Two of these, side by side, turn a motor shaft's rotation into a circle of 4.5 mm radius that drives one leg of a walking toy. The shaft is 5.4 mm round with two flats 3.6 mm apart; the flats lie square to the throw and offer 8 mm of length. The leg is 2.5 mm thick and has a round hole of 21.5 mm, centred 4.5 mm from the shaft. A flat key of 5 by 2.5 mm passes through both pieces at the hole's centre, its long side parallel to the flats, and joins them to an outer cap. The motor stalls at 0.04 N m, and the toy weighs 1.5 N. A child of 8 must be able to press the pair on with a thumb. The kits use 80,000 a year.

A 21 mm disc in the leg's 21.5 mm hole gives 0.5 mm of play, enough for dry wood on wood. At that size the shaft, 4.5 mm off centre, still has nearly 4 mm of wood outside it. I cut the disc by laser from 2.5 mm plywood; a pair fills 5 mm of the 8 mm flats.

A hole tight all round would be too stiff for a child. So the round part is eased to 5.5 mm, and each flat has a nib 1.5 mm wide that stands in by 0.1 mm and crushes. If the wood yields at 10 MPa with a friction of 0.3, one disc takes 2 × 1.5 × 2.5 × 10 × 0.3, or about 22 N, and the pair 45 N, which I want tried by children. The flats carry the torque.

The key's slot is 4.8 by 2.5 mm and grips the key at its ends. Only 1.45 mm of wood separates it from the shaft hole, the disc's weakest place, and the key fills the slot behind it.

CAD program (build123d, mm):

```python
"""Eccentric disc."""

from build123d import *

T = 2.5  # basswood plywood; the slots follow it, so it is set to each batch's measured thickness
GRIP = 0.2  # every slot is this much shorter than its tab: twice the laser's scatter
SHAFT_D = 5.4
SHAFT_FLATS = 3.6
THROW = 4.5  # a longer one lands the feet so far out of line that the toy rocks over at 90 rpm
DISC_D = 21
NIB_W, SHAFT_EASE = 1.5, 0.1  # the shaft hole is eased on its round and grips by a nib on each flat, so that a thumb presses the hip on
KEY_W = 5


def slot(length, width=T):
    """The hole, along x, that grips a tab as wide as length."""
    with BuildSketch() as sketch:
        Rectangle(length - GRIP, width)
    return sketch.sketch


def double_d(diameter, flats):
    """A round section with two flats that lie along x."""
    with BuildSketch() as sketch:
        Circle(diameter / 2)
        Rectangle(diameter + 1, flats, mode=Mode.INTERSECT)
    return sketch.sketch


def shaft_hole():
    """The TT motor's shaft section, with a nib on each flat that crushes as it is pressed on."""
    with BuildSketch() as sketch:
        add(double_d(SHAFT_D + SHAFT_EASE, SHAFT_FLATS))
        with GridLocations(0, SHAFT_FLATS, 1, 2):
            Rectangle(NIB_W, GRIP, mode=Mode.SUBTRACT)
    return sketch.sketch


with BuildPart() as disc:
    with BuildSketch():
        Circle(DISC_D / 2)
        add(slot(KEY_W), mode=Mode.SUBTRACT)
        with Locations((0, -THROW)):
            add(shaft_hole(), mode=Mode.SUBTRACT)
    extrude(amount=T / 2, both=True)

result = disc.part
```
